- Holds the upper, thrust-bearing end of a vertical ball screw on a carriage; 40 a year.
- Datum: screw axis; y runs back towards the carriage plate. The plate is 212 wide and 15 thick, with its rear face at y = 40. Its top end has M6 threads at x = ±56 and ±92, y = 32.5.
- Bearings: two angular-contact, 12 x 28 x 8, stacked and put in from above. The screw's 16 mm shoulder meets them from below.
- A 60 mm square motor support stands on top, over the bearings, with four M5 screws at ±24.75. It holds the outer rings down.
- Two rubber buffers with M6 studs hang below at x = ±86, y = 6.
- A slide passes in front at y = -33.
- Thrust up to 4,200 N, up or down.

Thrust and bearing fit set this piece. I mill it from 6061-T6, 20 thick, and anodise it with the seat masked.

I measure each pair of bearings and mill its 28 mm seat to their height less 0.03, so that the rings stand proud and the motor support presses on them. The program draws it 15.97 deep, for a pair of full height. In a seat 16 deep both bearings would end flush with the top at best, and the support would not clamp them. Each may be up to 0.12 narrow: the outer rings would then have up to 0.24 mm of play, and the screw would shift by that when the thrust reverses. Below remains a floor of at least 4 mm with a 23 mm hole. It carries the outer rings and clears the inner ones. At 4,200 N the ring of contact, 200 mm², sees 21 MPa.

Upward thrust is worse for the screws. The plate tips on the carriage plate's rear edge, 40 mm from the load but only 7.5 from the screws: 4,200 x 40 / 7.5 = 22.4 kN, or 5.6 kN for each of four M6. They must be tightened above that. Bending at the screw line is 11 MPa.

The front edge ends at y = -31, 2 mm clear of the slide. M5 and M6 threads are cut straight into the plate.

CAD program (FreeCAD, mm):

```python
"""Upper bearing plate."""

import FreeCAD as App
import Part
from FreeCAD import Vector
from math import radians, sin

PZ = Vector(0, 0, 1)
NZ = Vector(0, 0, -1)
SIDES = (-1, 1)  # left, right
CLEAR = {4: 4.5, 5: 5.5, 6: 6.6, 8: 9, 10: 11, 12: 13.5}  # clearance holes
LEAD_IN = 0.5
GUIDE = {20: (20, 17.5, 44, 30, 77.5, 36, 32, 5, 9), 15: (15, 15, 34, 28, 62, 26, 26, 4, 10)}
SERVO = {80: (70, 90, 19, 35, 6), 60: (50, 70, 14, 30, 5)}  # flange: pilot, bolt circle, shaft, shaft length, key
PLATE_T = 15
BEAM_PAD_T = 10
HEAD_W = 212
BACK_Y = -BEAM_PAD_T - GUIDE[20][3]
END_SCREWS = (-92, -56, 56, 92)
SCREW_Y = -80
BEARING_PLATE_T = 20
THRUST_PAIR, PROUD = 16, 0.03  # height of the two 7001, measured for each plate; how far they stand out of their seat
Z_BUFFERS = [(s * 86, -74) for s in SIDES]


def holes(shape, points, way, d, depth):
    return shape.cut([Part.makeCylinder(d / 2, depth, Vector(*p), way) for p in points])


def seat(shape, at, way, d, depth):
    """A bore with a lead-in."""
    shape = holes(shape, [at], way, d, depth)
    return shape.cut(Part.makeCone(d / 2 + LEAD_IN, d / 2, LEAD_IN, Vector(*at), way))


def servo_holes(flange):
    a = SERVO[flange][1] / 2 * sin(radians(45))
    return [(s * a, t * a) for s in SIDES for t in SIDES]


def end_plate(front, t):
    """A plate across an end of the carriage plate, round the ball screw at the origin."""
    e, back = HEAD_W / 2, BACK_Y - SCREW_Y
    points = [(-e, back), (-e, 5), (-80, front), (80, front), (e, 5), (e, back)]
    outline = Part.makePolygon([Vector(x, y, 0) for x, y in points + points[:1]])
    plate = Part.Face(outline).extrude(PZ * t)
    plate = plate.makeFillet(3, [edge for edge in plate.Edges if edge.BoundBox.ZLength > t / 2])
    plate = holes(plate, [(x, back - PLATE_T / 2, 0) for x in END_SCREWS], PZ, CLEAR[6], t)
    return holes(plate, [(x, y - SCREW_Y, 0) for x, y in Z_BUFFERS], PZ, 6, t)


p = end_plate(-31, BEARING_PLATE_T)
p = holes(p, [(0, 0, 0)], PZ, 23, BEARING_PLATE_T)
p = seat(p, (0, 0, BEARING_PLATE_T), NZ, 28, THRUST_PAIR - PROUD)  # the motor support clamps the outer rings
p = holes(p, [(x, y, 0) for x, y in servo_holes(60)], PZ, 5, BEARING_PLATE_T)

result = p
Part.show(result)
```
